In the lid of a PCR instrument, a motor's lead screw lowers this part, which presses a scanning head on to the samples through four springs. Datum: the screw's axis, and the part's underside in working position.

- Posts at x ±59, y -78 and 81, diameter 7.9 mm. Round each, a spring (9.6 mm inside, 12 outside) pushes up with 25 N. A 9.3 mm shoulder must stop the part 10 mm lower; 12 mm clips must catch on it as it rises.
- Nut: barrel 10.2 mm, flange 22 x 3.5 mm on top, four M3 screws 8 mm from the axis, heads 3 mm high. The stalled motor gives 290 N.
- Lid frame: underside at 32 mm. The rise must end at 20 mm.
- Sensor, 5 mm high, screwed on at y -78, height 7.5, facing a flag at x 80.5 across 2.5 mm.
- Rubber buffer below, on an M4 screw at (45, 49.5).

Room: x ±113, y -89 to 128. We need 1,500 a year.

One motor force in the middle has to reach four springs near the corners without much sag. A channel of 2 mm galvanised steel, cut by laser and bent twice, does this without tooling.

The floor is 146 mm wide and 175 mm long. Flat, it would sag under 101 N by 101 x 159³ / (48 x 200,000 x 97) = 0.4 mm between front and rear posts. The bent-up sides make it many times stiffer in that direction.

The sides are 12 mm high and do two more jobs. They meet the lid frame after exactly 20 mm of rise, which leaves 10 mm above the floor for the nut's flange and screw heads, 6.5 mm high. The right one, with its outer face at x 73, carries the sensor on an M3 thread, 2.5 mm from the flag. The hole for this thread begins only 2 mm above the bend, where 4 mm is usual, and bending would pull it out of round. It is therefore left out of the laser cutting, and drilled 2.5 mm and tapped after bending, which adds one operation to each piece. The model shows it at the thread's full 3 mm, so a note in the program keeps it out of the flat pattern.

The post holes are 8.3 mm. They slide freely on 7.9 mm, yet are too small for the 9.3 mm shoulders, the springs and the clips.

CAD program (build123d, mm):

```python
"""Yoke."""

from build123d import *

SHEET = 2
FRAME_TOP = 290
BASE = (210, 175)
BASE_Y = 1.5
YOKE_Z = 256
YOKE_HALF = 73
CLIP_Z = 263.5
LIFT = 20
BUFFER_AT = (45, 49.5)
LIFT_MOTOR = 42.3, 34, 31, 3, 8, 44, 2, 22, 3.5, 10.2, 15, 16, 4, 4.5  # 0.25 N m stalls it at 290 N; its screw locks itself


def grid(dx, dy, nx=2, ny=2, at=(0, 0)):
    return [(at[0] + (i - (nx - 1) / 2) * dx, at[1] + (j - (ny - 1) / 2) * dy) for i in range(nx) for j in range(ny)]


POSTS = grid(118, 159, at=(0, BASE_Y))
CLAMP_SENSOR = POSTS[2][1], CLIP_Z


def side_plane(x):
    return Plane.YZ.offset(x)


def level(z):
    return Plane.XY.offset(z)


def front_plane(y):
    return Plane.XZ.offset(-y)


def strip(*points, t=SHEET):
    """Section of a bent sheet: the points run along one face, and the metal lies to their left."""
    face = [Vector(p) for p in points]
    normals = [Vector(0, 0, 1).cross(b - a).normalized() for a, b in zip(face, face[1:])]
    back = [p + (m + n) * (t / (1 + m.dot(n))) for p, m, n in zip(face, [normals[0], *normals], [*normals, normals[-1]])]
    with BuildSketch() as outline:
        Polygon(*face, *back[::-1], align=None)
        for a, b, m, n in zip(face[1:], back[1:], normals, normals[1:]):
            for corner, radius in zip((b, a) if m.cross(n).Z > 0 else (a, b), (t, 2 * t)):
                fillet(outline.vertices().sort_by_distance(corner)[0], radius)
    return outline.sketch


def holes(plane, *sizes, depth=SHEET + 1):
    """Round holes both ways from a plane, as (diameter, places). Tapped holes have the thread's major diameter."""
    return [plane * Pos(p) * Cylinder(d / 2, 2 * depth, mode=Mode.PRIVATE) for d, places in sizes for p in places]


def nut_seat(motor, at, play=0.4):
    return (motor[9] + 0.3, [at]), (motor[3] + play, nut_holes(motor, at))


def nut_holes(motor, at):
    return (grid(motor[11], 0, 2, 1, at) + grid(0, motor[11], 1, 2, at))[:motor[12]]


rim = FRAME_TOP - SHEET - LIFT - YOKE_Z  # the rims stop under the lid frame
with BuildPart() as yoke:
    with BuildSketch(front_plane(BASE_Y)):
        add(strip((-YOKE_HALF, rim), (-YOKE_HALF, 0), (YOKE_HALF, 0), (YOKE_HALF, rim)))
    extrude(amount=BASE[1] / 2, both=True)
    add(holes(level(0), *nut_seat(LIFT_MOTOR, (0, 0)), (8.3, POSTS), (4.5, [BUFFER_AT])), mode=Mode.SUBTRACT)
    add(holes(side_plane(YOKE_HALF), (3, [(CLAMP_SENSOR[0], CLAMP_SENSOR[1] - YOKE_Z)])), mode=Mode.SUBTRACT)  # M3: leave it out of the flat pattern; drill 2.5 and tap after bending

result = yoke.part
```
